- Throws a cargo hook's jaw open once its latch lets go, and keeps it open.
- Datum: the jaw's pivot, seen from the front with the jaw shut; x right, z up.
- It sits round a 10 mm arbor, in an axial gap of 5.5 mm between frame and jaw.
- On the frame it bears on a 3 mm peg at (12.1, 17), 2.2 mm high.
- On the jaw it presses a wall at (6.3, 10.6), toward +x.
- The jaw turns 95° clockwise to open. Its weight then needs about 15 N mm to hold it there.
- A gloved hand shuts it by pushing 50 mm from the pivot; a few newtons at most.
- It should go on unloaded and be tensioned afterwards.
- Water and grit. 1,800 a year.

The spring must still push after 95° of travel, so it is wound well beyond that: 130° with the jaw shut, 35° with it open.

Wire of 0.9 mm on a 13.5 mm mean diameter, with 3.7 turns, gives about 37 N mm per radian. That is 84 N mm shut and 23 N mm open, above the 15 needed. Shutting the jaw against the spring takes 84 / 50 = 1.7 N. Bending stress is 32 x 84 / (π x 0.9³) = 1,170 MPa, which hard-drawn 301 wire can take, and it resists water.

The coil is 4.6 mm long in the 5.5 mm gap. When wound it measures 12.6 mm inside, so it doesn't grip the arbor.

The program draws the spring wound, as it sits with the jaw shut. Coiled to that shape it would have no tension and couldn't open the jaw. It must be coiled to its free shape: 3.68 - 130 / 360 = 3.32 turns on a mean diameter of 13.5 x 3.68 / 3.32 = 15 mm, with the short leg 130° further clockwise, so that it leaves the coil at 235° instead of 5°.

The short leg, 10 mm, rests on the jaw. The long one, 21 mm, is lifted over the low peg last, which tensions the spring without a special tool.

The part in build123d (millimetres):

```python
"""Jaw spring, drawn as fitted with the jaw shut: wound by 130 degrees, not in its free shape.
Origin on the jaw's pivot, at the wire's centre where the coil starts by the frame; x right, y up (the brief's z), z from frame to jaw."""

from build123d import *

WIRE = 0.9
COIL_R = 6.75
COIL_PITCH = 1
COIL_TURNS = 3
JAW_LEG_ANGLES = (120, 365)
JAW_LEGS = (21, 10)
SPRING_HOOK = 5
SPRING_BEND = 1.8


def wrap(turns, angles):
    return turns + abs(angles[1] - angles[0]) / 360


def spring_path(radius, pitch, turns, angles, legs, hooked=False):
    """A torsion spring's centre line round z: leg, coil and leg, which leave it at the two angles. A hooked end is bent along z."""
    coil = Edge.make_helix(pitch, pitch * wrap(turns, angles), radius, lefthand=angles[1] < angles[0]).rotate(Axis.Z, angles[0])
    first, last = (Vector((coil % end).X, (coil % end).Y).normalized() for end in (0, 1))
    corner, z = coil @ 1 + last * legs[1], Vector(0, 0, 1)
    path = [Edge.make_line(coil @ 0 - first * legs[0], coil @ 0), coil]
    if not hooked:
        return path + [Edge.make_line(coil @ 1, corner)]
    a, b = corner - last * SPRING_BEND, corner + z * SPRING_BEND
    return path + [Edge.make_line(coil @ 1, a), Edge.make_tangent_arc(a, last, b), Edge.make_line(b, corner + z * SPRING_HOOK)]


JAW_SPRING = COIL_R, COIL_PITCH, COIL_TURNS, JAW_LEG_ANGLES, JAW_LEGS
edges = spring_path(*JAW_SPRING)
wire = WIRE

with BuildPart() as spring:
    path = Wire([part for edge in edges
                 for part in ([edge.trim(k / 12, (k + 1) / 12) for k in range(12)] if edge.geom_type == GeomType.BSPLINE else [edge])])
    with BuildSketch(Plane(edges[0] @ 0, z_dir=edges[0] % 0)):
        Circle(wire / 2)
    sweep(path=path)

result = spring.part
```
